In a servo's gear train, this pinion takes the torque of a thin brass wheel and drives the next, larger reduction. Both turn together, loose on a fixed, hardened 1.47 mm pin.

From the lower face upward: the brass wheel fills 0 to 1.0 and has a 3.0 mm bore with a small lead-in. The driven wheel lies from 1.35 to 2.55 and can rise by 0.2; it has 51 teeth, module 0.3, 20°, profile shift -0.4, and its axis is 9.15 mm away. Another gear on the same pin rests on the top face, which must be at 2.9.

At stall the pinion passes on 29 mN m, and it runs free at about 2,500 rpm in grease. The joint to the brass wheel must need no extra piece. Plan for 200,000 a year.

Centres of 9.15 mm and a 51-tooth wheel leave 10 teeth. A +0.4 shift thickens their roots and answers the wheel's -0.4. Over the tips it measures 3.84 mm.

The teeth carry 29 mN m / 1.5 mm = 19 N. There is only 0.5 mm of metal between the tooth roots and the bore, and each tooth works five times per turn of the wheel. That calls for steel: 42CrMo4, bought at 30 HRC and cut as it is, so nothing distorts in hardening afterwards.

It is turned, reamed and hobbed over its whole length from bar. The teeth are then turned down to 3.07 mm over the first 1.0 mm. These short teeth bite into the softer brass bore, and the full teeth above form the shoulder that the wheel is pressed against.

The 1.5 mm bore runs with 0.03 of clearance on the pin, and has a lead-in at both ends. The length is 2.9, as the gear above requires.

The model, in CadQuery:

```python
"""First pinion."""

import math
import cadquery as cq

LEAD_IN = 0.3
PRESSURE_ANGLE = 20
PINION_1 = (10, 0.3, 0.4, 0.02)
GEAR_GAP = 0.35
GEAR_BORE = 1.5
STUB_PRESS = 0.07
GEAR_1_Z, WHEEL_1_T, WHEEL_1_BORE = 24.8, 1, 3
WHEEL_2_T = 1.2
GEAR_2_Z = GEAR_1_Z + WHEEL_1_T + GEAR_GAP
PINION_3_Z = GEAR_2_Z + WHEEL_2_T + GEAR_GAP
PINION_1_L = PINION_3_Z - GEAR_1_Z


def tip_d(gear):
    teeth, module, shift, _ = gear
    return module * (teeth + 2 + 2 * shift)


def gear_outline(gear):
    """Involute teeth, the first on +x."""
    # The fillet that the hob leaves in each root is not drawn
    teeth, module, shift, thinning = gear
    alpha = math.radians(PRESSURE_ANGLE)
    pitch_r, tip_r = teeth * module / 2, tip_d(gear) / 2
    base_r, root_r = pitch_r * math.cos(alpha), tip_r - 2.25 * module
    thickness = module * (math.pi / 2 + 2 * shift * math.tan(alpha)) - thinning

    def polar(r, angle):
        return r * math.cos(angle), r * math.sin(angle)

    def flank(r, centre, side):
        roll = math.acos(min(base_r / r, 1))
        half = thickness / (2 * pitch_r) + (math.tan(alpha) - alpha) - (math.tan(roll) - roll)
        return polar(r, centre + side * half)

    middle_r = (base_r + tip_r) / 2
    pitch = 2 * math.pi / teeth
    outline = cq.Workplane("XY").moveTo(*flank(root_r, 0, -1))
    for i in range(teeth):
        centre = i * pitch
        outline = (
            outline.lineTo(*flank(base_r, centre, -1))
            .threePointArc(flank(middle_r, centre, -1), flank(tip_r, centre, -1))
            .threePointArc(polar(tip_r, centre), flank(tip_r, centre, 1))
            .threePointArc(flank(middle_r, centre, 1), flank(base_r, centre, 1))
            .lineTo(*flank(root_r, centre, 1))
            .threePointArc(polar(root_r, centre + pitch / 2), flank(root_r, centre + pitch, -1))
        )
    return outline.close()


def revolved(points):
    """A closed (radius, z) outline revolved about z."""
    return cq.Workplane("XZ").polyline(points).close().revolve(360, (0, 0, 0), (0, 1, 0))


def bore(d, depth, lead=LEAD_IN):
    """The room of a round hole with its lead-in, from its mouth at z = 0 upward."""
    return revolved([(0, 0), (d / 2 + lead, 0), (d / 2, lead), (d / 2, depth), (0, depth)])


def press_lead(length):
    """Lead-in of a press fit; a short one keeps most of its length."""
    return min(LEAD_IN, length / 5)


def pinion_profile(gear, length, wheel_bore, stub_l):
    """Outside of a pinion's blank, from the stub end at z = 0: the stub's teeth bite into the wheel."""
    stub_r, tip_r, lead = (wheel_bore + STUB_PRESS) / 2, tip_d(gear) / 2, press_lead(stub_l)
    return [(stub_r - lead, 0), (stub_r, lead), (stub_r, stub_l), (tip_r, stub_l), (tip_r, length)]


gear = PINION_1
length = PINION_1_L
wheel_bore = WHEEL_1_BORE
stub_l = WHEEL_1_T

outside = pinion_profile(gear, length, wheel_bore, stub_l)[:3]
room = bore(GEAR_BORE, length)

result = (
    gear_outline(gear)
    .extrude(length)
    .cut(revolved([*outside, (tip_d(gear), stub_l), (tip_d(gear), 0)]))
    .cut(room)
    .cut(room.rotate((0, 0, 0), (1, 0, 0), 180).translate((0, 0, length)))
)
```
